Two inductive switches end the travel of a screw lift by sensing the flange of its nut. This part holds them.

Datum: screw axis; z = 0 on the tray that carries the part.
- Tray: M4 threads at x = ±10, y = 68.
- Flange: bronze, 62 mm diameter, 12 mm thick. Its underside travels from z = 16 to z = 101, hard stop to hard stop.
- Switches: M12x1, 45 mm long, two thin nuts each, range 4 mm on all metals, bronze included. Each must trip 1 mm before its stop and be adjustable by 2 mm either way.
- A controller's case stands at x = -18.
- The deck comes down to z = 146.
- No load but vibration and the pull of two thin cables.
- 100 a year.

Two switches above one another and a foot on the tray make an L. It is laser-cut from 2 mm stainless and folded once.

The upright stands 48 from the screw axis, 17 from the flange's edge. A switch that reaches 15 forward then senses across 2, half its range. The switch axes lie at z = 17 and 112. There the flange's lower edge arrives 1 before the bottom stop, and its upper edge 1 before the top.

Each switch sits in an upright slot, 12.4 wide, with 4 between the end centres. That gives ±2 of setting, which the two nuts then clamp.

The width of 34 carries the nuts and stays 1 clear of the controller. At 127 high, the part ends 19 below the lowered deck. The foot is 28 long and points away from the screw, so its two 4.5 holes can be reached from above.

The part in CadQuery (millimetres):

```python
"""Switch bracket.

z = 0 lies on the tray, and y = 0 on the upright's face toward the screw, 48 from the screw axis; +y points away from the screw.
NUT_Z and TRAY_Z are heights over the floor.
"""

import cadquery as cq

SHEET = 2
STROKE = 85
NUT_Z = 156
NUT_FLANGE = 12
TRAY_Z = 140
SWITCH_BRACKET_SCREWS = [(-10, 20), (10, 20)]
SWITCH_HEIGHTS = [NUT_Z + 1 - TRAY_Z, NUT_Z + NUT_FLANGE + STROKE - 1 - TRAY_Z]  # the nut's flange trips each 1 before the hard stop


def angle_section(a, b, t):
    """A folded L with its outer corner at the origin and legs a along x and b along y; inner radius t."""
    return (
        cq.Workplane("YZ")
        .moveTo(a, 0)
        .lineTo(a, t)
        .lineTo(2 * t, t)
        .tangentArcPoint((t, 2 * t), relative=False)
        .lineTo(t, b)
        .lineTo(0, b)
        .lineTo(0, 2 * t)
        .tangentArcPoint((2 * t, 0), relative=False)
        .close()
    )


screw_holes = cq.Workplane("XY").pushPoints(SWITCH_BRACKET_SCREWS).circle(4.5 / 2).extrude(SHEET)
switch_slots = (
    cq.Workplane("XZ")
    .pushPoints([(0, z) for z in SWITCH_HEIGHTS])
    .slot2D(4 + 12.4, 12.4, 90)  # sets the switching point
    .extrude(SHEET, both=True)
)

result = (
    angle_section(28, SWITCH_HEIGHTS[1] + 15, SHEET)
    .extrude(17, both=True)
    .cut(screw_holes)
    .cut(switch_slots)
)
```
